A servo has to be mounted on the outside of each shoulder reducer of a palletizing robot, and the same piece closes the reducer's grease room against cement dust; 400 are needed a year. The reducer's flange, 410 mm across, has a pilot of 330 mm that stands 6 high, and sixteen M12 screws on a 376 mm circle, at 15, 45, 60, 75, 105, 120, 135 and 165° from level and again opposite, must clamp piece and flange to the turret. Reducer and servo each have an O-ring in the face of their flange, 334 × 2 and 118 × 2, which this piece must close over. The servo (22 kg, 88 N m peak, 176 mm square, 114.3 mm pilot, four M12 screws on 200) must face the reducer at 42 mm above its flange, and fitters must be able to grease and drain the reducer from outside.

The reducer's torque goes from its flange straight into the turret, so this piece carries only the motor and the screws' clamping force. Grey iron, sand-cast without cores, is stiff and cheap enough. Both pilots are ground in one holding, because motor and reducer must share an axis.

The flange is 408 mm across and 16 thick. The screw heads are sunk 6, which leaves 10 mm under them. A recess 7 deep takes the reducer's pilot with 1 mm to spare. From the flange a dome rises to 28 and a square pad to 42, where the servo sits.

The motor's threads are 20 deep and their holes end about 7 mm above the grease room, so they can't leak. An M6 port for a nipple goes through the dome at the top and an M8 × 1 drain at the bottom, both 126 from the axis and clear of the motor.

The part in build123d (millimetres):

```python
"""Shoulder adapter."""

import math
from functools import cache
from build123d import *

DRAFT = 1
SLOPE = math.tan(math.radians(DRAFT))
PITCH = {3: 0.5, 4: 0.7, 5: 0.8, 6: 1, 8: 1.25, 10: 1.5, 12: 1.75, 16: 2, 20: 2.5}
TAP_DRILL = {3: 2.5, 4: 3.3, 5: 4.2, 6: 5, 8: 6.8, 10: 8.5, 12: 10.2, 16: 14, 20: 17.5}
CLEAR = {3: 3.4, 4: 4.5, 5: 5.5, 6: 6.6, 8: 9, 10: 11, 12: 13.5, 16: 17.5, 20: 22}
COUNTERBORE = {6: 11, 8: 15, 10: 18, 12: 20, 16: 26}
PORT_THREAD = 10
DRAIN_PLUG = (8, 1)
LEAD = 0.8  # lead-in chamfers


def polar(r, angle, about=(0, 0)):
    return about[0] + r * math.cos(math.radians(angle)), about[1] + r * math.sin(math.radians(angle))


def ring(count, r, start=0, about=(0, 0)):
    return [polar(r, start + 360 * k / count, about) for k in range(count)]


CASE_PILOT_D = 330
CASE_SCREWS = [polar(188, a + b) for a in (0, 180) for b in (15, 45, 60, 75, 105, 120, 135, 165)]
ADAPTER_R, ADAPTER_T, ADAPTER_DOME_R, ADAPTER_DOME, ADAPTER_H, ADAPTER_SINK, ADAPTER_RECESS = 204, 16, 160, 28, 42, 6, 7
ADAPTER_FILL_AT, ADAPTER_DRAIN_AT = ring(2, 126, 90)
MAIN_MOTOR = dict(side=176, long=186, flange=18, pilot=114.3, circle=200, screw=12, shaft=35, out=60, key=(10, 8, 40), stator=(166, 128), rim=9, brake=150, bearing=(40, 80, 18), cover=(130, 42), socket=32)


def contour(*nodes):
    """A closed outline, counter-clockwise. (x, y, r) is a corner rounded by r; with any fourth item, the outline wraps the circle of radius r about that point."""
    centres = [Vector(n[0], n[1]) for n in nodes]
    radii = [n[2] if len(n) > 3 else 0 for n in nodes]
    runs = []
    for k, a in enumerate(centres):
        b, ra, rb = centres[(k + 1) % len(nodes)], radii[k], radii[(k + 1) % len(nodes)]
        way = (b - a).normalized().rotate(Axis.Z, math.degrees(math.asin((ra - rb) / (b - a).length)))
        out = Vector(way.Y, -way.X)
        runs.append([a + out * ra, b + out * rb, way])
    for k, node in enumerate(nodes):
        if len(node) == 3:
            back = node[2] * math.tan(math.radians(runs[k - 1][2].get_angle(runs[k][2])) / 2)
            runs[k - 1][1] -= runs[k - 1][2] * back
            runs[k][0] += runs[k][2] * back
    with BuildSketch() as sketch:
        with BuildLine():
            for before, run in zip(runs[-1:] + runs, runs):
                if (run[0] - before[1]).length > 1e-6:
                    TangentArc(before[1], run[0], tangent=before[2])
                Line(run[0], run[1])
        make_face()
    return sketch.sketch


def turned(*profile):
    """The solid that a half section of (radius, z) sweeps about Z."""
    with BuildPart() as part:
        with BuildSketch(Plane.XZ):
            add(contour(*profile))
        revolve(axis=Axis.Z)
    return part.part


def shaft(*steps, start=0):
    """Steps of (diameter, length) up from start."""
    profile, z = [(0, start)], start
    for d, length in steps:
        profile += [(d / 2, z), (d / 2, z + length)]
        z += length
    return turned(*profile, (0, z))


def bore(steps):
    """The room of a stepped bore of (diameter, depth) under z = 0, with a lead-in at its mouth."""
    r = steps[0][0] / 2
    profile, z = [(0, 0), (r + LEAD, 0)], -LEAD
    for d, depth in steps:
        profile += [(d / 2, z), (d / 2, -depth)]
        z = -depth
    return turned(*(profile + [(0, z)])[::-1])


@cache
def tapped(d, depth, through=False):
    """The room of a tapped hole under z = 0; a blind one is drilled three pitches deeper."""
    if through:
        return shaft((d, depth), start=-depth)
    return shaft((TAP_DRILL[d], 3 * PITCH[d]), (d, depth), start=-depth - 3 * PITCH[d])


def port(d, pitch, depth):
    """The room of a grease port under z = 0: a short thread, and its drill's hole right through."""
    return shaft((d - pitch, depth - PORT_THREAD), (d, PORT_THREAD), start=-depth)


def on(z, points, side=1):
    """Places at points of the face at z; side tells the way that the face looks."""
    return [Location(Plane(origin=(x, y, z), x_dir=(1, 0, 0), z_dir=(0, 0, side))) for x, y in points]


def cut(room, places):
    """Takes the room out of the part that is being built, at each place."""
    with Locations(*places):
        add(room, mode=Mode.SUBTRACT)


def rims(part, *spots):
    """The round edges of a turned part at these (diameter, z)."""
    return [e for e in part.edges().filter_by(GeomType.CIRCLE) for d, z in spots
            if abs(2 * e.radius - d) < 0.005 and (e.arc_center - Vector(0, 0, z)).length < 0.01]


def motor_screws(motor, about=(0, 0)):
    return ring(4, motor["circle"] / 2, 45, about)


def adapter_body(stock=0):
    """The mould parts at the top of the flange."""
    top, room = ADAPTER_T + stock, CASE_PILOT_D / 2 - stock
    with BuildPart() as body:
        add(turned((0, 10), (CASE_PILOT_D / 2 - 15, 10), (CASE_PILOT_D / 2 - 12 + stock, ADAPTER_RECESS - stock), (room - SLOPE * ADAPTER_RECESS * bool(stock), ADAPTER_RECESS - stock), (room, -stock), (ADAPTER_R - SLOPE * top, -stock),
                   *[(ADAPTER_R, ADAPTER_T)] * bool(stock), (ADAPTER_R - SLOPE * stock, top), (ADAPTER_DOME_R + 2, top), (ADAPTER_DOME_R + 2, ADAPTER_T + 4), (ADAPTER_DOME_R, ADAPTER_DOME, 4), (0, ADAPTER_DOME)))
        with BuildSketch(Plane.XY.offset(ADAPTER_DOME)):
            RectangleRounded(MAIN_MOTOR["side"] + 6, MAIN_MOTOR["side"] + 6, 14)
        extrude(amount=ADAPTER_H + stock - ADAPTER_DOME, taper=2 * DRAFT)
    return body.part


with BuildPart() as adapter:
    add(adapter_body())
    chamfer(rims(adapter, (CASE_PILOT_D, 0)), LEAD)
    cut(bore([(MAIN_MOTOR["pilot"], ADAPTER_H)]), [(0, 0, ADAPTER_H)])
    cut(tapped(12, 20), on(ADAPTER_H, motor_screws(MAIN_MOTOR)))
    with Locations(*on(ADAPTER_T, CASE_SCREWS)):
        CounterBoreHole(CLEAR[12] / 2, COUNTERBORE[12] / 2, ADAPTER_SINK)
    cut(port(6, PITCH[6], ADAPTER_DOME), on(ADAPTER_DOME, [ADAPTER_FILL_AT]))
    cut(port(*DRAIN_PLUG, ADAPTER_DOME), on(ADAPTER_DOME, [ADAPTER_DRAIN_AT]))

result = adapter.part
```
